Close the front side opening of a mower's engine bay, left and right. The opening is framed by 30 mm square tubes with 2 mm corner radii.

Its corners, in mm behind the nose and above ground, are: (30, 375), (302, 375), (302, 480), (105, 480) and (30, 433). The top front edge slopes with the hood.

The engine behind it runs hot, so the panel has to let at least 50 cm² of air through. It should keep branches out and take a knock from a boot, but it carries no other load. It must not stand out beyond the tubes, where it would catch on scrub. Rain and wet grass are normal. We need 800 a year, and the same part should serve both sides.

With only knocks to resist, 1.5 mm DC01 sheet is enough once its edges are stitched to the tubes. The panel stays flat, so one laser-cut blank turned over fits either side.

The outline follows the opening corner to corner. It meets the tubes where their 2 mm corner radius begins, which sets its face 2 mm behind theirs and leaves a natural groove for the weld.

Air passes through four slots, 15 mm wide and leaning 30 degrees from the horizontal. Three are 129 mm long overall. The fourth is 45 mm, because a full one would run into the rear post. Together they open 63 cm². At 71 mm pitch, 20 mm of sheet remains between slots, which keeps the panel stiff. The first slot leaves only 3.5 mm beside the front post; the weld to the tube backs that strip. It is painted with the frame.

The model, in CadQuery:

```python
"""Front panel."""

import math
import cadquery as cq

SHEET = 1.5
TOP = 510
SILL = 345
NOSE_Z, HOOD_SLOPE = 450, 32
HOOD_X = (TOP - NOSE_Z) / math.tan(math.radians(HOOD_SLOPE))
TUBE = 30
NOSE_MITRE, TOP_MITRE = (90 - HOOD_SLOPE) / 2, HOOD_SLOPE / 2
NOSE_CUT, TOP_CUT = (TUBE / 2 * math.tan(math.radians(a)) for a in (NOSE_MITRE, TOP_MITRE))
MID_POST = 302
VENT_W, VENT_ANGLE, VENT_LOW, VENT_HIGH, VENT_PITCH = 15, 30, 400, 457, 71
FRONT_VENT_X, FRONT_VENTS = 41, [(VENT_LOW, VENT_HIGH)] * 3 + [(VENT_LOW, 415)]
outline = [(TUBE, SILL + TUBE), (MID_POST, SILL + TUBE), (MID_POST, TOP - TUBE), (HOOD_X + 2 * TOP_CUT, TOP - TUBE), (TUBE, NOSE_Z - 2 * NOSE_CUT)]
first = FRONT_VENT_X
vents = FRONT_VENTS

panel = cq.Workplane("XY").polyline(outline).close().extrude(SHEET)

for k, (low, high) in enumerate(vents):
    z = (low + high) / 2
    x = first + k * VENT_PITCH + (z - VENT_LOW) / math.tan(math.radians(VENT_ANGLE))
    length = (high - low) / math.sin(math.radians(VENT_ANGLE)) + VENT_W
    vent = cq.Workplane("XY").center(x, z).slot2D(length, VENT_W, VENT_ANGLE).extrude(SHEET)
    panel = panel.cut(vent)

result = panel
```
